One finger on this part chooses which two of a stopcock's three lines are joined. Sizes in mm from the turning axis, z up from the port plane.

- Ports: Ø1.5 at 0°, 180° and 270°.
- Polycarbonate barrel, Ø10.8: bore Ø5.4 ±0.01 over z ±1.3. Forward it is Ø5.52 at 1.7, widening 0.5° a side to 3.6, then flaring to Ø5.9 at the front face, z 4. Rearward it narrows 0.5° a side to −6.3, then ramps to a Ø4.6 ledge ending at −8.3; Ø6 skirt to −10.2.
- Stop rib: radius 3.7–5.3, z 4–7.3, from 20° to 160°.
- A colour cap, Ø4.56 ±0.02 × 3.4, presses in from above.
- Point at the shut port, mark the open ones, shut all halfway.
- Seal 34.5 bar, 5–40 °C, for three years; turn below 20 N, oiled; take 50 N at the stops.
- Clear Ø12 line collars beyond radius 15.
- Make 2,000,000 yearly.

Sealing by squeeze while turning lightly needs a stiff, slippery plastic, so the plug is injection-moulded acetal. The mould pulls along the stem and parts under the head, which keeps the seam off the sealing band.

The band is Ø5.475, 0.075 mm over the bore, and only 2.6 mm long to limit friction. Journals with 0.02 mm of play a side take the finger's side load. A Ø1.5 T channel leaves 0.60 mm of sealed wall at the halfway setting. Ø3 cores from both ends leave a 1.24 mm stem wall.

Four fingers with Ø5.2 barbs pass the bore's Ø5.4 band untouched, bend in at the ramp and snap behind the ledge, at about 3% strain.

The lever reaches 15.8 mm, with its underside at z 7.6, 1.6 mm above the collars. A 40° lug under its root meets the rib after 90° each way, at 37 MPa under 50 N at the lever's tip. Sunk arrows sit over the channel's three mouths. The cap's well is Ø4.5, for a 0.06 mm press.

The model, in build123d:

```python
"""Plug."""

from math import cos, radians, tan
from build123d import *

EDGE_R = 0.25
CORNER_R = 0.15
BORE_D, SQUEEZE, BAND, PORT_D = 5.4, 0.075, 1.3, 1.5  # SQUEEZE is on the diameter
JOURNAL_PLAY, SEAL_LEAD = 0.02, 0.4  # a journal at each end of the seal takes the hand's side load; play a side
STEM_D = BORE_D + SQUEEZE
BARREL_D = 10.8
DRAFT = 1
FIT_DRAFT = 0.5
BARREL_FRONT = 4
LEDGE_D = 4.6
LEDGE_Z = -8.3
LUG_ARC = 40
STOP_GAP = 0.3
RIB_GAP = 0.2
NECK_D, STEM_EDGE = 7, 0.3
HOLLOW_D, WEB, CHANNEL_WALL = 3, 0.8, 0.75  # the web reaches WEB to each side of the ports
FINGERS, FINGER_ROOT, FINGER_PLAY, SLIT = 4, -4.6, 0.1, 1
BARB, BARB_LAND, BARB_LONG, END_PLAY = 0.3, 0.3, 1.4, 0.2
FINGER_D, BARB_Z = LEDGE_D - 2 * FINGER_PLAY, LEDGE_Z - END_PLAY
STEM_TIP = BARB_Z - BARB_LONG
HEAD_UNDER, HEAD_TOP = 7.6, 12
HEAD_FLATS, HEAD_EDGE, HEAD_BLEND = 10.6, 0.6, 2
POINTERS, POINTER_AT, POINTER_R = 3, 5.9, 1.3
ARROW_BASE, ARROW_TIP, ARROW_ANGLE, ARROW_R = 3.9, 6.1, 60, 0.3
WELL_D, WELL_MOUTH_D, WELL_EDGE = 4.5, 5.1, 0.2
ARROW_DEEP, WELL_DEEP = 0.8, 2.5
CORE_AT, CORE_D, CORE_DEEP = 4.8, 2, 2.4  # pockets under the pointers
LEVER_REACH, LEVER_ROOT, LEVER_ROOT_WIDE, LEVER_TIP_WIDE = 15.8, 5, 4, 3.2
LEVER_FLAT, LEVER_BLEND = 13.8, 2
PANEL_FROM, PANEL_RIM, PANEL_R = 6, 0.55, 0.4
LEVER_RISE, PANEL_DEEP = 10, 0.6
RIBS, RIB_FROM, RIB_PITCH, RIB_R, RIB_PROUD = 4, 7.6, 2, 0.3, 0.2
SLOT_FROM, SLOT_WIDE = 6, 1.2  # pocket under the lever
LEVER_NOSE = LEVER_REACH - LEVER_TIP_WIDE / 2
INSERT_LONG = 3.4
INSERT_PRESS = 0.06
INSERT_LEAD = 0.8
INSERT_EASE = 0.35
INSERT_D, INSERT_Z = WELL_D + INSERT_PRESS, HEAD_TOP - WELL_DEEP - INSERT_LONG
LEAN, FIT_LEAN = tan(radians(DRAFT)), tan(radians(FIT_DRAFT))


def turned(points, axis, radii=None):
    """A solid of revolution about X from points (x, r), or about Z from points (r, z); radii: {point's number: radius}."""
    with BuildPart() as part:
        with BuildSketch(Plane.XZ if axis == Axis.Z else Plane.XY) as section:
            Polygon(*points, align=None)
            for k, radius in (radii or {}).items():
                fillet(section.vertices().sort_by_distance(points[k])[0], radius)
        revolve(axis=axis)
    return part.part


def sector(inner, outer, root, top, middle, arc):
    """Part of a drafted ring about Z that stands on z = root, centred on the direction middle."""
    lean = abs(top - root) * LEAN
    with BuildPart() as part:
        with BuildSketch(Plane.XZ.rotated((0, 0, middle - arc / 2))):
            Polygon((inner, root), (outer, root), (outer - lean, top), (inner + lean, top), align=None)
        revolve(axis=Axis.Z, revolution_arc=arc)
    return part.part


def front_journal(z, play=0):
    """The point (r, z) on the stem in front of the seal; with play, on the bore round it."""
    return STEM_D / 2 + (z - BAND) * FIT_LEAN + play, z


def back_journal(z, play=0):
    """The point (r, z) on the bore behind the seal; with play, on the stem in it."""
    return BORE_D / 2 + (z + BAND) * FIT_LEAN - play, z


def lever_half(at):
    """Half the lever's width, so far from the axis."""
    return (LEVER_ROOT_WIDE + (LEVER_TIP_WIDE - LEVER_ROOT_WIDE) * (at - LEVER_ROOT) / (LEVER_NOSE - LEVER_ROOT)) / 2


def lever_top(at):
    return HEAD_TOP + (at - LEVER_ROOT) * tan(radians(LEVER_RISE))


def handle():
    """Diamond head and rising lever, with the top edge rounded."""
    high, far = lever_top(LEVER_FLAT), 2 * LEVER_REACH
    with BuildPart() as part:
        with BuildSketch(Plane.XY.offset(HEAD_UNDER)) as plan:
            with BuildLine():
                flanks = Polyline((lever_half(LEVER_NOSE), -LEVER_NOSE), (lever_half(0), 0),
                                  (-lever_half(0), 0), (-lever_half(LEVER_NOSE), -LEVER_NOSE))
                TangentArc(flanks @ 1, flanks @ 0, tangent=flanks % 1)
            make_face()
            RectangleRounded(HEAD_FLATS, HEAD_FLATS, POINTER_R, rotation=45)
            with PolarLocations(POINTER_AT, POINTERS, 0, 90 * POINTERS):
                Circle(POINTER_R)
            fillet([v for v in plan.vertices() if v.Y > -LEVER_NOSE / 2], HEAD_BLEND)
        extrude(amount=high)
        draft(part.faces().filter_by(lambda f: abs(f.normal_at().Z) < 0.5), Plane.XY.offset(HEAD_UNDER), DRAFT)
        with BuildSketch(Plane.YZ) as side:
            Polygon((far, HEAD_TOP), (far, far), (-far, far), (-far, high), (-LEVER_FLAT, high), (-LEVER_ROOT, HEAD_TOP),
                    align=None)
            fillet([v for v in side.vertices() if abs(v.X) < LEVER_REACH], LEVER_BLEND)
        extrude(amount=far, both=True, mode=Mode.SUBTRACT)
        top = part.faces().filter_by(lambda f: f.normal_at().Z > 0.5)
        fillet([e for e in top.edges() if sum(e in f.edges() for f in top) == 1], HEAD_EDGE)
    return part.part


def head_cores():
    """Pockets under the pointers and the lever, against sink; the lever's roof leads the melt to the stem."""
    with BuildPart() as cores:
        with BuildSketch(Plane.XY.offset(HEAD_UNDER)):
            with PolarLocations(CORE_AT, POINTERS, 0, 90 * POINTERS):
                Circle(CORE_D / 2)
            with Locations((0, -(SLOT_FROM + LEVER_NOSE) / 2)):
                SlotOverall(LEVER_NOSE - SLOT_FROM, SLOT_WIDE, rotation=90)
        extrude(amount=CORE_DEEP, taper=DRAFT)
        fillet(cores.edges().filter_by(lambda e: e.bounding_box().min.Z > HEAD_UNDER + EDGE_R), EDGE_R)
    return cores.part


def stem():
    """Neck, journal, seal, journal and the barbed tip, which is slit into fingers."""
    barb_r = LEDGE_D / 2 + BARB
    with BuildPart() as part:
        add(turned([(0, HEAD_UNDER), (NECK_D / 2, HEAD_UNDER), (NECK_D / 2 - (HEAD_UNDER - BARREL_FRONT) * LEAN, BARREL_FRONT),
                    front_journal(BARREL_FRONT), front_journal(BAND), (STEM_D / 2, -BAND),
                    back_journal(-BAND - SEAL_LEAD, JOURNAL_PLAY), back_journal(FINGER_ROOT + STEM_EDGE, JOURNAL_PLAY),
                    back_journal(FINGER_ROOT, STEM_EDGE / 2), (FINGER_D / 2, FINGER_ROOT), (FINGER_D / 2, BARB_Z),
                    (barb_r, BARB_Z), (barb_r, BARB_Z - BARB_LAND), (FINGER_D / 2, STEM_TIP), (0, STEM_TIP)],
                   Axis.Z, {3: CORNER_R, 9: EDGE_R}))
        with BuildSketch(Plane.XY.offset(STEM_TIP)):
            with PolarLocations(FINGER_D / 2, FINGERS):
                Rectangle(FINGER_D / 2, SLIT)
        extrude(amount=FINGER_ROOT - STEM_EDGE - STEM_TIP, taper=DRAFT, mode=Mode.SUBTRACT)
    return part.part


def channel(d):
    """A T of that diameter through the stem: the branch points away from the lever."""
    with BuildPart() as part:
        with BuildSketch(Plane.YZ):
            Circle(d / 2)
        extrude(amount=STEM_D, both=True)
        with BuildSketch(Plane.XZ):
            Circle(d / 2)
        extrude(amount=-STEM_D)
    return part.part


def hollows():
    """The insert's well and the stem's two cores, whose ends straddle the channel."""
    r = HOLLOW_D / 2
    with BuildPart() as part:
        add(turned([(0, WEB), (r, WEB), (r + (BARREL_FRONT - WEB) * LEAN, BARREL_FRONT), (INSERT_D / 2 - INSERT_EASE, INSERT_Z),
                    (WELL_D / 2, INSERT_Z + INSERT_LEAD), (WELL_D / 2, HEAD_TOP - WELL_DEEP), (WELL_MOUTH_D / 2, HEAD_TOP),
                    (0, HEAD_TOP)], Axis.Z))
        add(turned([(0, STEM_TIP), (r, STEM_TIP), (r + (STEM_TIP + WEB) * FIT_LEAN, -WEB), (0, -WEB)], Axis.Z))
        add(channel(PORT_D + 2 * CHANNEL_WALL), mode=Mode.SUBTRACT)
    return part.part


with BuildPart() as plug:
    add(handle())
    # Grip ribs on both flanks
    for at in (RIB_FROM + k * RIB_PITCH for k in range(RIBS)):
        with BuildSketch(Plane((0, -at, HEAD_UNDER))):
            SlotOverall(2 * (lever_half(at) + RIB_PROUD), 2 * RIB_R)
        extrude(amount=lever_top(at) - HEAD_EDGE - RIB_R - HEAD_UNDER, taper=DRAFT)
    # Sunk panel on the lever
    with BuildSketch(Plane((0, -LEVER_ROOT, HEAD_TOP + PANEL_DEEP)).rotated((-LEVER_RISE, 0, 0))) as panel:
        Polygon(*[(side * (lever_half(at) - PANEL_RIM), (LEVER_ROOT - at) / cos(radians(LEVER_RISE)))
                  for side, at in ((1, PANEL_FROM), (-1, PANEL_FROM), (-1, LEVER_FLAT), (1, LEVER_FLAT))], align=None)
        fillet(panel.vertices(), PANEL_R)
    extrude(amount=2 * PANEL_DEEP, dir=(0, 0, -1), mode=Mode.SUBTRACT)
    fillet(plug.faces(Select.LAST).sort_by(SortBy.AREA)[-1].edges(), CORNER_R)
    # Arrows, one over each mouth of the channel; their bases curve round the well
    wing = ARROW_TIP / 2 * tan(radians(ARROW_ANGLE / 2))
    with BuildSketch(Plane.XY.offset(HEAD_TOP)) as arrows:
        with PolarLocations(0, POINTERS, 0, 90 * POINTERS):
            Polygon((ARROW_TIP / 2, -wing), (ARROW_TIP, 0), (ARROW_TIP / 2, wing), align=None)
        Circle(ARROW_BASE, mode=Mode.SUBTRACT)
        fillet(arrows.vertices(), ARROW_R)
    extrude(amount=-ARROW_DEEP, taper=DRAFT, mode=Mode.SUBTRACT)
    fillet(plug.faces().filter_by_position(Axis.Z, HEAD_TOP - ARROW_DEEP - 0.01, HEAD_TOP - ARROW_DEEP + 0.01)
           .filter_by(Plane.XY).edges(), CORNER_R)
    add(head_cores(), mode=Mode.SUBTRACT)
    add(stem())
    # Stop lug, under the lever's root; it and the neck are blended into the head
    add(sector(STEM_D / 2, BARREL_D / 2, HEAD_UNDER, BARREL_FRONT + STOP_GAP, 270, LUG_ARC))
    underside = plug.faces().filter_by(Plane.XY).filter_by_position(Axis.Z, HEAD_UNDER - 0.01, HEAD_UNDER + 0.01)[0]
    fillet(underside.inner_wires().sort_by(SortBy.LENGTH)[-1].edges(), RIB_GAP)
    add(hollows(), mode=Mode.SUBTRACT)
    fillet(plug.edges().filter_by(GeomType.CIRCLE).filter_by(lambda e: abs(e.radius - WELL_MOUTH_D / 2) < 0.01), WELL_EDGE)
    add(channel(PORT_D), mode=Mode.SUBTRACT)

result = plug.part
```
